A robotic mower keeps its electronics in a tub with a screwed lid, and this ring keeps rain and hose splashes out of the joint.

- It lies in a groove 5 mm wide and 3 mm deep. The lid comes down flat onto the groove's upper edges.
- The groove's inner edge runs through these corners (x, y, radius), from its front end and the centre line, and is the same on both sides: (0, 36, 14), (76, 40, 26), (116, 90, 30), (234, 104, 60), (420, 104, 16), (438, 84, 16).
- Seventeen thread-forming screws in plastic draw the lid down, at most 92 mm apart, so the seal must yield easily between them.
- The lid is opened for service and closed again on the same ring.
- Outdoor temperatures over several seasons.
- 20,000 a year.

Plastic flanges with screws up to 92 mm apart bow if the seal is stiff. I therefore choose a soft silicone of 30 Shore A, which also recovers well after years under load. It is pressed as one closed ring in the shape of the groove, so there is no glued joint to leak and no corner to stretch.

The ring is 3.8 mm high in a 3 mm groove, so the lid squeezes it by 0.8 / 3.8 = 21%. Rubber keeps its volume, so it needs somewhere to go. The section is 3.2 mm at its widest and narrows to 2 mm at the foot and 1.6 mm at the top. That makes about 11 mm² in a groove of 15 mm², and the lid can close fully onto the groove's edges. The narrow top also lowers the force at first contact. The parting line lies at the lower shoulder, away from the two sealing faces.

The part in FreeCAD (millimetres):

```python
"""Lid seal. Of 30 Shore A. Stands 0.8 above its groove, until the lid is screwed down.
The front end of the groove's inner edge is at x = 146, and the groove's floor at z = 0."""

import math
import FreeCAD as App
import Part
from FreeCAD import Vector


def mirrored(half):
    """A whole outline from its half at +y."""
    return [*half, *((p[0], -p[1], *p[2:]) for p in reversed(half) if p[1])]


TUB_PLAN = mirrored([(146, 36, 14), (222, 40, 26), (262, 90, 30), (380, 104, 60), (566, 104, 16), (584, 84, 16)])
GROOVE_W = 5
GROOVE_D = 3


def section(profile, point, along):
    """The face through profile's points (z, inset), square to the clockwise outline at point."""
    inward = along.cross(Vector(0, 0, 1))
    points = [point + inward * inset + Vector(0, 0, z) for z, inset in profile]
    return Part.Face(Part.makePolygon(points + points[:1]))


def ring(corners, profile):
    """The solid that profile sweeps along the clockwise outline through corners (x, y, radius)."""
    points = [Vector(x, y, 0) for x, y, radius in corners]
    pieces, bends = [], []
    for k, point in enumerate(points):
        radius = corners[k][2]
        a = (point - points[k - 1]).normalize()
        b = (points[(k + 1) % len(points)] - point).normalize()
        angle = a.getAngle(b)
        reach = radius * math.tan(angle / 2)
        start, end = point - a * reach, point + b * reach
        axis = a.cross(b).normalize()
        centre = start + axis.cross(a) * radius
        pieces.append(section(profile, start, a).revolve(centre, axis, math.degrees(angle)))
        bends.append((start, end, b))
    for (_, end, along), (start, _, _) in zip(bends, bends[1:] + bends[:1]):
        pieces.append(section(profile, end, along).extrude(start - end))
    return pieces[0].multiFuse(pieces[1:]).removeSplitter()


middle, high = -GROOVE_W / 2, GROOVE_D + 0.8
seal = ring(TUB_PLAN, [
    (0, middle - 1), (0.8, middle - 1.6), (high - 0.8, middle - 1.55), (high, middle - 0.8),
    (high, middle + 0.8), (high - 0.8, middle + 1.55), (0.8, middle + 1.6), (0, middle + 1),
])

result = seal
Part.show(result)
```
